- Job: the floor between the two beams of a 6 m robot-track section. A cable chain lies on it.
- Datum: section centreline at its joint end; x across, y along, in mm.
- Beams: inner faces at x = ±340.
- Cross members: 120 wide, under the pan, every 780 from y = 270 to 5,730.
- M6 screws from above hold:
  - trough walls at x = -222 and 22, four at 780 pitch from y = 785 and four from y = 3,295;
  - roller posts at x = 63 and 237, y = 370, 1,150 and 1,950, each ±35;
  - roller posts at x = -231 and 31, y = 600 ±35;
  - the chain's end at x = -188 and -12, y = 358 and 388.
- An earth boss, 20 across, stands at (-260, 270).
- Load: chain and cables, and a fitter's foot, 1,000 N.
- Swarf and some coolant. 40 a year.

The pan must carry a foot between cross members and hold 36 screws that nobody can reach from below. I make it from one flat S235 sheet, 676 × 5,580 × 6 mm, laser-cut and welded to the cross members. Its ends finish flush with the outer edges of the first and last members, and 2 mm stays free at each beam.

The thickness comes from the threads: 6 mm gives an M6 screw one diameter of engagement, with no nuts. The foot is then no problem. Over the 660 mm clear span, on a strip 300 mm wide, it gives 1,000 × 660 / 4 / 1,800 = 92 MPa against 235.

All the holes miss the cross members, the nearest by 2 mm, so the screws can come through. They are drilled and tapped in a jig after welding, when shrinkage can no longer move them.

The part in FreeCAD (millimetres):

```python
"""Floor pan B. Its origin is the middle of its underside, so the brief's y, from the joint end, is 3,000 more than the solid's."""

import FreeCAD as App
import Part
from FreeCAD import Vector

SIDES = (-1, 1)
A, B = ENDS = (-1, 1)  # the track's two ends, as y runs from the joint; this pan lies toward B
SECTION = 6000
MEMBER_W = 120
PAN_T, PAN_TOP, PAN_W = 6, 150, 676
FEET, FOOT_PITCH = 8, 780
FOOT_FIRST = (SECTION - (FEET - 1) * FOOT_PITCH) / 2
PAN_START = FOOT_FIRST - MEMBER_W / 2
PAN_L = SECTION - 2 * PAN_START
SHEET_T = 2
BRACKET_T = 4
CHAIN_W = 190
CHAIN_H = 54
CHAIN_SIDE = 14
CHAIN_X = {A: 150, B: -100}
CHAIN_FIXED_Y, CHAIN_SCREWS = 340, (18, 48)
CHAIN_SCREW_X = (CHAIN_W - CHAIN_SIDE) / 2
TROUGH_HALF, TROUGH_START, TROUGH_L, TROUGH_HOLE_X = 100, 700, 2510, 22
TROUGH_HOLES = [(k - 1.5) * FOOT_PITCH for k in range(4)]
ROLLER_L = 214
ROLLER_YS = {A: (-600, 370, 1150, 1950), B: (600, -370, -900, -1450)}  # the posts' screws miss the cross members
POST_HOLES = [(22, -35), (22, 35)]
TERMINAL_AT = (-270, -630)
TERMINAL_LUG = 222
TERMINAL_HOLE = 90


def lying(x, y, z, heading=0):
    return App.Placement(Vector(x, y, z), App.Rotation(Vector(0, 0, 1), heading))


def outward(side):
    return 0 if side > 0 else 180


def flat_plate(w, l, t, holes):
    """A rectangular plate on z = 0 with through holes (x, y, d)."""
    plate = Part.makeBox(w, l, t, Vector(-w / 2, -l / 2, 0))
    return plate.cut([Part.makeCylinder(d / 2, t, Vector(x, y, 0)) for x, y, d in holes])


def trough_places(end):
    return [lying(CHAIN_X[end] + side * TROUGH_HALF, end * (TROUGH_START + (k + 0.5) * TROUGH_L), PAN_TOP, outward(side)) for side in SIDES for k in range(2)]


def post_places():
    """The posts' feet turn in under the roller, except where the chain's lower run lies there."""
    return [lying(CHAIN_X[end] + side * (ROLLER_L + BRACKET_T) / 2, y, PAN_TOP, outward(side if y * end > 0 else -side)) for end in ENDS for y in ROLLER_YS[end] for side in SIDES]


def trough_screws():
    return [place.multVec(Vector(TROUGH_HOLE_X, y, SHEET_T)) for end in ENDS for place in trough_places(end) for y in TROUGH_HOLES]


def post_screws():
    return [place.multVec(Vector(x, y, BRACKET_T)) for place in post_places() for x, y in POST_HOLES]


def fixed_end_screws(end):
    return [Vector(CHAIN_X[end] + side * CHAIN_SCREW_X, end * (CHAIN_FIXED_Y + y), PAN_TOP + CHAIN_H) for side in SIDES for y in CHAIN_SCREWS]


def terminal_screws():
    return [Vector(TERMINAL_AT[0], TERMINAL_AT[1] + side * TERMINAL_LUG, PAN_TOP + BRACKET_T) for side in SIDES]


end = B

screws = trough_screws() + post_screws() + fixed_end_screws(end) + terminal_screws()
holes = [(p.x, p.y - end * SECTION / 2, 6) for p in screws if p.y * end > 0]
if end == A:  # the supply cables drop from the terminal box to the floor
    holes.append((TERMINAL_AT[0], TERMINAL_AT[1] + SECTION / 2, TERMINAL_HOLE))

result = flat_plate(PAN_W, PAN_L, PAN_T, holes)
Part.show(result)
```
